A seam welder's transformer needs its single secondary turn, 60 a year, to give 5.9 V and 6.7 kA for half the time. From the core's centre, it surrounds an insulated limb 128 mm wide and 168 mm high, in a 20 mm gap between the insulated primary coils, with the core's outer limbs 135 mm to either side; two busbars, 80 mm high, lie against one face, the first centred 240 mm up on the front half, the second 330 mm up on the rear half and running forward above the first, each on M10 screws 25 and 65 mm from the middle. Water at 4 bar and 6.5 L/min comes and goes through G1/8 fittings for 8 mm hose, a leak must not wet the windings, and a thermal switch (M4) and an earth wire (M6) are attached 180 mm up.

At 6.7 kA the turn needs a thick section with water inside it, so I mill it from 20 mm ETP copper plate, which fills the gap between the coils. Each leg is 64 mm wide and stays 7 mm off the outer limb. Less two 8 mm waterways, that leaves 1180 mm², or 6700 / 1180 = 5.7 A/mm². Half-time welding heats like 4.7 kA without a break: 4740² x 1.8e-8 / 0.00118 = about 340 W per metre, which the water carries off.

A 10 mm slit at the top turns the ring into one turn and parts two tabs, each 80 mm wide to suit its bar. The front tab ends 280 mm up, 10 mm below the rear half's bar.

The waterways are gun-drilled from the bottom edge, up and down each leg, and a 7 mm cross bore joins each pair near the top. All four ports therefore point down, and a leak at a fitting falls away from the windings.

The cross bores are drilled in from the legs' outer edges, so each leaves an open mouth 130 mm up, beside the windings. A copper plug, 7 mm in diameter and 8 mm long, must be silver-brazed into each with a torch. A leak there could wet the windings, so the turn is to be tested with water at 6 bar before it goes between the coils.

The part in FreeCAD (millimetres):

```python
"""Secondary. One turn, slit between its two tabs. Water goes up and down each leg."""

import math
import FreeCAD as App
import Part
from FreeCAD import Vector

X, Y, Z = Vector(1, 0, 0), Vector(0, 1, 0), Vector(0, 0, 1)
SIDES = (-1, 1)
PITCH = {3: 0.5, 4: 0.7, 5: 0.8, 6: 1, 8: 1.25, 10: 1.5, 12: 1.75}
G18, G12 = 9.73, 20.96  # pipe threads G1/8 and G1/2
PIPE = {G18: (0.907, 8.8, 8.5), G12: (1.814, 19, 14.5)}  # pitch, core hole, depth of a port
JIG_POINT = 118  # the angle of a twist drill's point
SECONDARY_EARTH = (-45, 180)
CORE_AT = (192, 285, 770)
LIMB = 120
STACK = 160
FORMER = 4
SECONDARY_THICK = 20
SECONDARY_WIDE = 64
EYE = (LIMB + 2 * FORMER, STACK + 2 * FORMER)
SECONDARY_TOP, SECONDARY_EDGE, THERMAL_SWITCH = EYE[1] / 2 + SECONDARY_WIDE, EYE[0] / 2 + SECONDARY_WIDE, (45, 180)
SECONDARY_PORTS = [(0, y, -SECONDARY_TOP) for y in (-108, -80, 80, 108)]  # in the order of the flow; all lie under the windings, and a leak falls to the floor
SECONDARY_CROSS, SECONDARY_PLUG = SECONDARY_TOP - 18, (7, 8)  # height of the cross bores; diameter and length of their plugs
BAR = (20, 80)
LOWER_BAR_Z, UPPER_BAR_Z = 1010, 1100
TAB_BOLTS = (25, 65)


def drill(d, points, way, depth):
    return [Part.makeCylinder(d / 2, depth, Vector(*p), way) for p in points]


def blind(d, points, way, depth, point=140):
    """Drilled holes that end in the drill's point."""
    tip = d * round(0.5 / math.tan(math.radians(point / 2)), 3)
    return drill(d, points, way, depth) + [Part.makeCone(d / 2, 0, tip, Vector(*p) + way * depth, way) for p in points]


def tap(m, points, way, depth, run_out=3):
    """Blind threads, with the core hole some pitches deeper."""
    return drill(m, points, way, depth) + blind(round(m - PITCH[m], 1), points, way, depth + run_out * PITCH[m])


def port(points, way, thread=G18):
    """Ports with a pipe thread to ISO 228."""
    pitch, core, depth = PIPE[thread]
    return drill(thread, points, way, depth) + blind(core, points, way, round(depth + 2.5 * pitch))


def prism(x, outline):
    """An outline extruded along x, from -x to x; its points are (y, z), with a third number for the radius of a square corner."""
    corners = [Vector(-x, p[0], p[1]) for p in outline]
    bends = []
    for i, p in enumerate(outline):
        radius = p[2] if len(p) == 3 else 0
        corner = corners[i]
        back = (corners[i - 1] - corner).normalize()
        ahead = (corners[(i + 1) % len(corners)] - corner).normalize()
        middle = corner + (back + ahead) * (radius * (1 - math.sqrt(0.5)))
        bends.append((radius, corner + back * radius, middle, corner + ahead * radius))
    edges = []
    for i, (radius, start, middle, end) in enumerate(bends):
        edges.append(Part.LineSegment(bends[i - 1][3], start).toShape())
        if radius:
            edges.append(Part.Arc(start, middle, end).toShape())
    return Part.Face(Part.Wire(edges)).extrude(Vector(2 * x, 0, 0))


half = SECONDARY_THICK / 2
halves = []
for side, z in zip(SIDES, (LOWER_BAR_Z, UPPER_BAR_Z)):
    tab = z - CORE_AT[2] + BAR[1] / 2
    halves.append([(side * y, *rest) for y, *rest in ((0, tab), (5 + BAR[1], tab, 4), (5 + BAR[1], SECONDARY_TOP, 6.5), (SECONDARY_EDGE, SECONDARY_TOP, 12), (SECONDARY_EDGE, -SECONDARY_TOP, 12))])
secondary = prism(half, halves[0] + halves[1][::-1])

y, z = EYE[0] / 2, EYE[1] / 2
cuts = [prism(half, [(-y, -z, 6), (y, -z, 6), (y, z, 6), (-y, z, 6)])]
cuts.append(Part.makeBox(SECONDARY_THICK, 10, UPPER_BAR_Z, Vector(-half, -5, 0)))
cuts += drill(10, [(half, side * y, z - CORE_AT[2]) for side, z in zip(SIDES, (LOWER_BAR_Z, UPPER_BAR_Z)) for y in TAB_BOLTS], -X, SECONDARY_THICK)
cuts += blind(8, SECONDARY_PORTS, Z, SECONDARY_TOP + SECONDARY_CROSS + 5)
cuts += port(SECONDARY_PORTS, Z)
for side in SIDES:
    cuts += blind(SECONDARY_PLUG[0], [(0, side * SECONDARY_EDGE, SECONDARY_CROSS)], Y * -side, SECONDARY_EDGE - SECONDARY_PORTS[2][1] + 6, JIG_POINT)
cuts += tap(4, [(-half, *THERMAL_SWITCH)], X, 8)
cuts += tap(6, [(half, *SECONDARY_EARTH)], -X, 12)
for tool in cuts:
    secondary = secondary.cut(tool)

result = secondary.removeSplitter()
Part.show(result)
```
